When the forearm of a handling robot rises too far, its drive crank comes down on a crash buffer. This part carries that buffer across the open back of the turret.

- Turret: two vertical faces in one plane, each with one M16 thread; the threads are level and 468 mm apart, symmetrical about the mid-plane.
- Buffer: 50 mm across, upright, on an M10 stud 12 mm long, 85 mm left of the mid-plane and wholly behind the turret's plane.
- Load: 42 kN straight down through the buffer, once per crash. The part must not stay bent.
- Room: a motor stands 59 mm behind the plane, on the right of the middle.
- A small cable bracket is welded on.
- Needed: 1,500 a year.

A beam on two screws needs no shaping, so I saw it from square bar and drill it. A 50 mm square gives the buffer a full seat and leaves 9 mm to the motor. The length is 500.

The load sits 319 mm from one screw and 149 from the other: 42 × 0.319 × 0.149 / 0.468 = 4.3 kN m. The solid section would see 205 MPa. The weakest place is right under the load, where the M10 hole takes away part of the top, and there it is about 240. S235 of this thickness yields at 215 and would stay bent. S355 yields at about 335. It welds well to the bracket too, but a bar this thick must first be warmed to about 100 °C, or the small weld may crack.

Each end has one 17.5 mm hole through the bar. The buffer's thread is 15 deep for its 12 mm stud.

CAD program (CadQuery, mm):

```python
"""Stop bar. The origin is the middle of the bar and z points up; the face at y = -25 lies on the turret's plane.
BAR_SCREWS gives the turret's threads from the robot's own origin, and only their x is used here."""

import math
import cadquery as cq

DRILL_POINT = 140
PITCH = {4: 0.7, 5: 0.8, 6: 1, 8: 1.25, 10: 1.5, 12: 1.75, 16: 2, 20: 2.5}
CLEAR = {4: 4.5, 5: 5.5, 6: 6.6, 8: 9, 10: 11, 12: 13.5, 16: 17.5, 20: 22}
CRASH_BUFFER = (50, 80, 12)  # diameter, length, stud; it crushes 60 at 42 kN, 2.5 kJ, and is renewed after a crash
TURRET_BACK = 10
STOP_BAR = (500, 50)
STOP_BAR_Z = 631
LINK_X = 85


def tap(at, d, depth):
    """The metal that a tapped hole takes away, down from a point: the thread, then its core with the drill's point."""
    r, pitch = d / 2, PITCH[d]
    core, deep = r - pitch / 2, depth + 2 * pitch
    point = core / math.tan(math.radians(DRILL_POINT / 2))
    return (
        cq.Workplane("XZ", origin=at)
        .polyline([(0, 0), (r, 0), (r, -depth), (core, -depth), (core, -deep), (0, -deep - point)])
        .close()
        .revolve(360, (0, 0, 0), (0, 1, 0))
    )


BAR_SCREWS = [(side * (STOP_BAR[0] / 2 - 16), TURRET_BACK, STOP_BAR_Z) for side in (-1, 1)]

length, side = STOP_BAR
bar = (
    cq.Workplane("XY")
    .box(length, side, side)
    # turret screws
    .faces(">Y")
    .workplane(origin=(0, 0, 0))
    .pushPoints([(x, 0) for x, y, z in BAR_SCREWS])
    .hole(CLEAR[16])
    # buffer
    .cut(tap((LINK_X, 0, side / 2), 10, CRASH_BUFFER[2] + 3))
)

result = bar
```
